On the skid of an outdoor generator, wiring and drain hoses must cross between two side rails whose inner faces are 1,880 mm apart, and on one side run lengthwise over three cross tubes, 152 mm wide, with centres at 0, 1,190 and 1,833 mm. Each run carries at most one 24 mm hose or two cables of 14 and 16 mm side by side, tied down at least every 300 mm, amid vibration, dripping oil and rain. Three runs are needed in each generator, 300 a year, and one design should serve all of them.

The rail gap settles the length at 1,880 mm. That also spans the three cross tubes, since their outer centres are 1,833 apart, so one part does every run. It is a channel 70 wide and 22 deep, laser cut from 2.28 mm mild steel and folded twice. The flanges stiffen it between its supports and shield the cables from the side.

Thirteen pairs of slots lie 150 apart, so a bundle can use every second pair and still meet the 300 mm limit. On the lengthwise run the tubes close the first, ninth and last pairs from below, counted from the tube at 0, so the ties there go through the even pairs, from the second to the twelfth. Each slot is 20 × 6 and the two of a pair are 22 apart. A tie goes down one and up the other, round a 16 mm bridge, and needs no separate clip. The slots also let water out. Steel welds straight to rails and tubes and is painted with them; 300 a year does not call for a press tool.

CAD program (CadQuery, mm):

```python
"""Cable tray.

It runs along y, with the middle of its underside at the origin. On the lengthwise run
that middle lies 873 from the centre of the first cross tube, and +y points to the third.
"""

import cadquery as cq

SKIN = 2.28  # thickness of the steel sheet
BEND_RADIUS = 3.2  # inside, as air bending leaves it
WIDTH = 2080
RAIL_W = 100
RAIL_GAP = WIDTH - 2 * RAIL_W
CABLE_TRAY, TIE_SLOT, TIE_SPAN = (70, 22), (20, 6), 22  # a cable tie passes two slots, TIE_SPAN apart
TRAY_TIES = [150 * k for k in range(-6, 7)]

width, depth = CABLE_TRAY

inside = (
    cq.Workplane("XY", origin=(0, 0, SKIN))
    .box(width - 2 * SKIN, RAIL_GAP, depth - SKIN, centered=(True, True, False))
    .edges("|Y and <Z")
    .fillet(BEND_RADIUS)
)

piece = (
    cq.Workplane("XY")
    .box(width, RAIL_GAP, depth, centered=(True, True, False))
    .edges("|Y and <Z")
    .fillet(BEND_RADIUS + SKIN)
    .cut(inside)
)

# a pair of slots astride each centre, for a bundle that runs along the tray
tie_slots = (
    cq.Workplane("XY")
    .pushPoints([(x, y) for y in TRAY_TIES for x in (-TIE_SPAN / 2, TIE_SPAN / 2)])
    .slot2D(*TIE_SLOT, angle=90)
    .extrude(SKIN)
)

result = piece.cut(tie_slots)
```
